This body joins a two-finger air gripper to its machine. From the mounting face's centre, x follows finger travel and z points up. Two opposed 10 mm pistons run at y ±10, z 21, between covers 32 mm apart in 12 mm seats. Two 6 mm racks run at y ±9.1, z 8.5, in 8 mm bushes, and mesh with a central pinion, 14 mm across, on a 5 mm pin. The fingers close to x ±28.

Two M5 ports at x ±12, z 9, on the +y side each feed opposite cylinder ends, at 0.6 MPa, proof 1.2. The machine uses four M4 on 36 × 34, M4 through screws at x ±19, an 18 mm spigot 1.5 deep, 3 mm dowels at y ±17, and two M4 at x ±13, z 9, on the −y side. Switches 6.2 mm wide slide in beside the pistons. Width is limited to 50 mm; 3,000 are needed yearly.

Four long bores and the switch grooves share one direction, so I extrude them in 6063-T6, saw to 51 mm and finish by milling, drilling and reaming. The length leaves 2.5 mm to each closed finger. Anodising gives the piston seals a hard wall.

The section is 44 × 31 mm. A 12.2 mm ridge on top holds two galleries of 2.8 mm, which carry air to the opposite end of the second cylinder. Its flanks slope at 50 degrees, so that the cross drillings start square to the surface. The galleries are drilled from both ends and fall 5 degrees toward the middle, passing over the ring grooves and then under the plug seats. They leave a wall of 0.85 mm to the through holes, which sees about 2 MPa at proof pressure.

The cylinder ends open to 11 mm. At assembly the piston seal passes the air drillings there without touching, and a cone at 30 degrees to the axis then leads it into the bore.

The part in FreeCAD (millimetres):

```python
"""Body."""

import math

import FreeCAD as App
import Part
from FreeCAD import Vector

ROD_Y, ROD_Z = 10, 21
RACK_Y, RACK_Z = 9.1, 8.5
M4, M5 = (4, 0.7, 3.3), (5, 0.8, 4.2)
SINK = 0.4  # countersink at a thread's mouth
LEAD = 0.3
DRILL_POINT = 118
BODY_L, BODY_W, BODY_H = 51, 44, 31
END_X = BODY_L / 2
CORNER_R, EDGE_R = 1, 0.4
RIDGE_W = 12.2
VEE_RIM_Y = 14  # outer rim of the V-grooves beside the ridge
VEE_DEPTH, FLANK_ANGLE = 2.8, 50  # the ridge's flanks stand square to the cross drillings
VEE_Y = RIDGE_W / 2 + VEE_DEPTH / math.tan(math.radians(FLANK_ANGLE))
SWITCH_PITCH, SWITCH_MOUTH = 8.5, 5.4
SWITCH_W, SWITCH_DEPTH, SWITCH_LIP = 6.4, 4.8, 1.5  # takes 6.2 wide slide-in magnetic switches
LINE_Z, LINE_R, LINE_DEPTH = 4.2, 1, 0.4  # fine groove along the foot
BORE_D, CHAMBER_L = 10, 32
SEAT_D, NOSE_L = 12, 1  # the seat locates a rod cover, whose nose stands in the end room
SEAT_DEPTH = END_X - CHAMBER_L / 2 - NOSE_L
END_ROOM_D, END_ROOM_X = 11, 10  # the air drillings open here, where the piston seal passes without touching
BORE_LEAD, BORE_LEAD_ANGLE = 0.4, 30  # leads the piston seal from the end room into the bore
RING_GROOVE_D, RING_GROOVE_W, RING_MARGIN = 12.6, 0.7, 0.8  # for a ring JV 12
RACK_BORE_D = 6.6
BUSH_D = 8
SCRAPER_D = 10
SCRAPER_DEPTH = 4  # of an open counterbore: the lip stays behind the spanner flats when the fingers are closed
RACK_BUSH_L = 6
RACK_SEAT_DEPTH = SCRAPER_DEPTH + RACK_BUSH_L
THROUGH_D, THROUGH_PITCH = 4.5, 38  # clearance for M4
SIDE_PITCH, SIDE_Z, SIDE_THREAD, SIDE_DRILL = 26, 9, 5, 7
MOUNT_X, MOUNT_Y, MOUNT_THREAD, MOUNT_DRILL = 36, 34, 8, 10.2  # four M4
DOWEL_D, DOWEL_DEPTH, SLOT_L = 3, 3, 4  # 3 H9 hole and slot for ISO 2338 pins
RECESS_D, RECESS_DEPTH = 18, 4.3  # 18 H9 locating recess, free down to the circlip
CLIP_Z, CLIP_GROOVE_D, CLIP_GROOVE_W = 1.5, 19, 1.1  # groove for DIN 472 18 x 1
POCKET_D, POCKET_DEPTH = 15, 11.6
PIN_D = 5
PIN_SEAT = 6
PIN_PRESS = 0.03
PIN_DRILL_D, REAM_SHORT = 4.8, 0.7
PORT_PITCH, PORT_Z, PORT_THREAD, PORT_DRILL = 24, 9, 4.5, 6.6  # M5 x 0.8 ports: close at -x, open at +x
DROP_X = 14.5  # plug on the ridge's near side; the one on its far side stands over a port
CROSS_X = 14.7
FAR_CROSS_X = 11.5  # plug in the far flank
FLANK_DROP = 1.3  # of a plug in the ridge's flank, below the top
PLUG_D = 2.5
PLUG_PRESS, PLUG_EDGE = 0.03, 0.15  # each ball is pressed down a reamed seat until the step at its end stops it
RIDGE_PLUG_DEPTH = PLUG_D / 2  # of a ball's middle: it lies flush, and its seat ends short of the gallery
FOOT_PLUG_DEPTH = 1.8  # sunk below the mounting face
PASSAGE_D, CROSS_L, DROP_L = 2.25, 13.2, 8.5
RISER_Y, RISER_L = 14.5, 19  # from the mounting face, through a port, to the far cylinder
GALLERY_Y, GALLERY_Z, GALLERY_FALL = 4.5, 28.1, 5  # the mouths, and the angle
GALLERY_D, GALLERY_OVERLAP = 2.8, 0.3
GALLERY_L = END_X / math.cos(math.radians(GALLERY_FALL)) + GALLERY_OVERLAP
GALLERY_PLUG_D, GALLERY_PLUG_DEPTH, GALLERY_PILOT_D, GALLERY_PILOT_L = 3.5, 2.3, 3.2, 4.5
AIR_POCKET_D, AIR_POCKET_W, AIR_POCKET_Y, AIR_POCKET_Z = 10, 3, 6.5, 19.5


def mouth(at, out):
    """The place of a hole: its z axis points out of the metal."""
    return App.Placement(Vector(*at), App.Rotation(Vector(0, 0, 1), Vector(0, 1, 0), Vector(*out), "ZXY"))


def leaning(x, y, z, lean):
    """The mouth of a drilling that runs down and leans toward +y by that angle."""
    return mouth((x, y, z), (0, -math.sin(math.radians(lean)), math.cos(math.radians(lean))))


FLANK_Y = RIDGE_W / 2 + FLANK_DROP / math.tan(math.radians(FLANK_ANGLE))
FLANK_Z = BODY_H - FLANK_DROP
PORT_X = PORT_PITCH / 2
RISERS = [(mouth((end * PORT_X, RISER_Y, 0), (0, 0, -1)), RISER_L, FOOT_PLUG_DEPTH) for end in (-1, 1)]
CROSSES = [(leaning(-x, side * FLANK_Y, FLANK_Z, -side * FLANK_ANGLE), CROSS_L, RIDGE_PLUG_DEPTH) for x, side in ((CROSS_X, -1), (FAR_CROSS_X, 1))]
DROPS = [(mouth((x, side * GALLERY_Y, BODY_H), (0, 0, 1)), DROP_L, RIDGE_PLUG_DEPTH) for x, side in ((DROP_X, -1), (PORT_X, 1))]
PASSAGES = RISERS + CROSSES + DROPS
GALLERIES = [mouth((end * END_X, side * GALLERY_Y, GALLERY_Z), (end, 0, math.tan(math.radians(GALLERY_FALL)))) for end in (1, -1) for side in (-1, 1)]
AIR_POCKETS = [(-CROSS_X, 1), (-FAR_CROSS_X, -1), (DROP_X, -1), (PORT_X, 1)]  # x, and the cylinder's side
PORTS = [mouth((end * PORT_X, BODY_W / 2, PORT_Z), (0, 1, 0)) for end in (-1, 1)]
SIDE_HOLES = [mouth((end * SIDE_PITCH / 2, -BODY_W / 2, SIDE_Z), (0, -1, 0)) for end in (-1, 1)]


def room(*points):
    """The room of a round hole below z = 0, through points (diameter, depth) from its mouth to its axis."""
    half = [Vector(0, 0, 1), Vector(points[0][0] / 2, 0, 1)] + [Vector(d / 2, 0, -depth) for d, depth in points]
    return Part.Face(Part.makePolygon(half + half[:1])).revolve(Vector(0, 0, 0), Vector(0, 0, 1), 360)


def placed(shape, places):
    """Copies of a shape, one at each place."""
    return [shape.transformed(place.toMatrix()) for place in places]


def point_length(d, angle=DRILL_POINT):
    return d / 2 / math.tan(math.radians(angle / 2))


def drilled(d, depth):
    """The end of a drilled hole."""
    return (d, depth), (0, depth + point_length(d))


def tapped(thread, length, drill_depth):
    d, _, core = thread
    return room((d + 2 * SINK, 0), (d, SINK), (d, length), (core, length), *drilled(core, drill_depth))


def seat_length(ball, pilot, depth):
    """From a passage's mouth to the step that stops a ball with its middle at that depth."""
    return depth + math.sqrt(ball**2 - pilot**2) / 2


def ball_seat(ball, pilot, depth):
    """The mouth of an air passage: a chamfer, the reamed seat and its step."""
    seat, step = ball - PLUG_PRESS, seat_length(ball, pilot, depth)
    return (seat + 4 * PLUG_EDGE, -PLUG_EDGE), (seat, PLUG_EDGE), (seat, step), (pilot, step)


def slot(a, b, d, depth):
    """A slot of width d with its ends' centres at a and b, extruded by the vector depth."""
    along = (b - a).normalize() * (d / 2)
    across = depth.cross(b - a).normalize() * (d / 2)
    edges = [
        Part.LineSegment(a + across, b + across).toShape(),
        Part.Arc(b + across, b + along, b - across).toShape(),
        Part.LineSegment(b - across, a - across).toShape(),
        Part.Arc(a - across, a - along, a + across).toShape(),
    ]
    return Part.Face(Part.Wire(edges)).extrude(depth)


def rounded_face(corners):
    """The face at the body's -x end within corners (y, z, radius)."""
    points = [Vector(-END_X, y, z) for y, z, _ in corners]
    pieces = []  # start, middle and end of each corner's arc
    for i, p in enumerate(points):
        r = corners[i][2]
        if r == 0:
            pieces.append((p, None, p))
            continue
        back = (points[i - 1] - p).normalize()
        ahead = (points[(i + 1) % len(points)] - p).normalize()
        half_angle = back.getAngle(ahead) / 2
        inward = (back + ahead).normalize()
        reach = r / math.tan(half_angle)
        pieces.append((p + back * reach, p + inward * (r / math.sin(half_angle) - r), p + ahead * reach))
    edges = []
    for i, (start, middle, end) in enumerate(pieces):
        if middle is not None:
            edges.append(Part.Arc(start, middle, end).toShape())
        edges.append(Part.LineSegment(end, pieces[(i + 1) % len(pieces)][0]).toShape())
    return Part.Face(Part.Wire(edges))


def body_section():
    """The extrusion's outline, in y and z."""
    side = BODY_W / 2
    lip, floor = side - SWITCH_LIP, side - SWITCH_DEPTH
    half = [(side, 0, CORNER_R)]
    for z in (ROD_Z - SWITCH_PITCH / 2, ROD_Z + SWITCH_PITCH / 2):
        half += [
            (side, z - SWITCH_MOUTH / 2, EDGE_R),
            (lip, z - SWITCH_MOUTH / 2, 0),
            (lip, z - SWITCH_W / 2, EDGE_R),
            (floor, z - SWITCH_W / 2, EDGE_R),
            (floor, z + SWITCH_W / 2, EDGE_R),
            (lip, z + SWITCH_W / 2, EDGE_R),
            (lip, z + SWITCH_MOUTH / 2, 0),
            (side, z + SWITCH_MOUTH / 2, EDGE_R),
        ]
    half += [(side, BODY_H, CORNER_R), (VEE_RIM_Y, BODY_H, EDGE_R), (VEE_Y, BODY_H - VEE_DEPTH, EDGE_R), (RIDGE_W / 2, BODY_H, EDGE_R)]
    return rounded_face(half + [(-y, z, r) for y, z, r in reversed(half)])


def long_bore(d, y, z):
    """A round cut along the whole body."""
    return Part.makeCylinder(d / 2, BODY_L, Vector(-END_X, y, z), Vector(1, 0, 0))


ring_end, room_end = RING_MARGIN + RING_GROOVE_W, END_X - END_ROOM_X
lead_end = room_end + BORE_LEAD / math.tan(math.radians(BORE_LEAD_ANGLE))
cylinder_end = room((SEAT_D + 2 * LEAD, 0), (SEAT_D, LEAD), (SEAT_D, RING_MARGIN), (RING_GROOVE_D, RING_MARGIN), (RING_GROOVE_D, ring_end), (SEAT_D, ring_end),
                    (SEAT_D, SEAT_DEPTH), (END_ROOM_D, SEAT_DEPTH), (END_ROOM_D, room_end), (BORE_D + 2 * BORE_LEAD, room_end), (BORE_D, lead_end), (0, lead_end))
rack_end = room((SCRAPER_D + 2 * LEAD, 0), (SCRAPER_D, LEAD), (SCRAPER_D, SCRAPER_DEPTH), (BUSH_D + 2 * LEAD, SCRAPER_DEPTH), (BUSH_D, SCRAPER_DEPTH + LEAD),
                (BUSH_D, RACK_SEAT_DEPTH), (0, RACK_SEAT_DEPTH))
# The seat's seam lies at the bottom, where the tilted chamfer runs out
gallery_seat = room(*ball_seat(GALLERY_PLUG_D, GALLERY_PILOT_D, GALLERY_PLUG_DEPTH)[:3],
                    (0, seat_length(GALLERY_PLUG_D, GALLERY_PILOT_D, GALLERY_PLUG_DEPTH))).rotated(Vector(0, 0, 0), Vector(0, 0, 1), 180)
half_gallery = room((GALLERY_PILOT_D, 0), (GALLERY_PILOT_D, GALLERY_PILOT_L),
                    (GALLERY_D, GALLERY_PILOT_L + point_length(GALLERY_PILOT_D - GALLERY_D)), *drilled(GALLERY_D, GALLERY_L))
pin_d, pin_end = PIN_D - PIN_PRESS, POCKET_DEPTH + PIN_SEAT
pinion_pocket = room((RECESS_D + 2 * LEAD, 0), (RECESS_D, LEAD), (RECESS_D, CLIP_Z), (CLIP_GROOVE_D, CLIP_Z), (CLIP_GROOVE_D, CLIP_Z + CLIP_GROOVE_W),
                     (RECESS_D, CLIP_Z + CLIP_GROOVE_W), (RECESS_D, RECESS_DEPTH), (POCKET_D, RECESS_DEPTH), (POCKET_D, POCKET_DEPTH),
                     (pin_d + 2 * LEAD, POCKET_DEPTH), (pin_d, POCKET_DEPTH + LEAD), (pin_d, pin_end), (PIN_DRILL_D, pin_end), *drilled(PIN_DRILL_D, pin_end + REAM_SHORT))

body = body_section().extrude(Vector(BODY_L, 0, 0))
line_y = BODY_W / 2 + LINE_R - LINE_DEPTH
body = body.cut([long_bore(2 * LINE_R, side * line_y, LINE_Z) for side in (-1, 1)])

# Cylinders and rack bores
for y, z, d, seat in ((ROD_Y, ROD_Z, BORE_D, cylinder_end), (RACK_Y, RACK_Z, RACK_BORE_D, rack_end)):
    body = body.cut([long_bore(d, side * y, z) for side in (-1, 1)])
    body = body.cut(placed(seat, [mouth((end * END_X, side * y, z), (end, 0, 0)) for end in (1, -1) for side in (1, -1)]))

# Mounting face
body = body.cut(placed(pinion_pocket, [mouth((0, 0, 0), (0, 0, -1))]))
mounts = [mouth((i * MOUNT_X / 2, j * MOUNT_Y / 2, 0), (0, 0, -1)) for i in (-1, 1) for j in (-1, 1)]
body = body.cut(placed(tapped(M4, MOUNT_THREAD, MOUNT_DRILL), mounts))
slot_half = (SLOT_L - DOWEL_D) / 2
body = body.cut([
    Part.makeCylinder(DOWEL_D / 2, DOWEL_DEPTH, Vector(0, -MOUNT_Y / 2, 0)),
    slot(Vector(0, MOUNT_Y / 2 - slot_half, 0), Vector(0, MOUNT_Y / 2 + slot_half, 0), DOWEL_D, Vector(0, 0, DOWEL_DEPTH)),
])
body = body.cut([Part.makeCylinder(THROUGH_D / 2, BODY_H + 2, Vector(end * THROUGH_PITCH / 2, 0, -1)) for end in (-1, 1)])

# Side threads, ports and air passages
body = body.cut(placed(tapped(M4, SIDE_THREAD, SIDE_DRILL), SIDE_HOLES))
body = body.cut(placed(tapped(M5, PORT_THREAD, PORT_DRILL), PORTS))
for x, side in AIR_POCKETS:
    start_x = x - AIR_POCKET_W / 2
    body = body.cut(slot(Vector(start_x, side * ROD_Y, ROD_Z), Vector(start_x, side * AIR_POCKET_Y, AIR_POCKET_Z), AIR_POCKET_D, Vector(AIR_POCKET_W, 0, 0)))
body = body.cut(placed(gallery_seat, GALLERIES))
body = body.cut(placed(half_gallery, GALLERIES))
for place, length, depth in PASSAGES:
    body = body.cut(placed(room(*ball_seat(PLUG_D, PASSAGE_D, depth), *drilled(PASSAGE_D, length)), [place]))

result = body.removeSplitter()
Part.show(result)
```
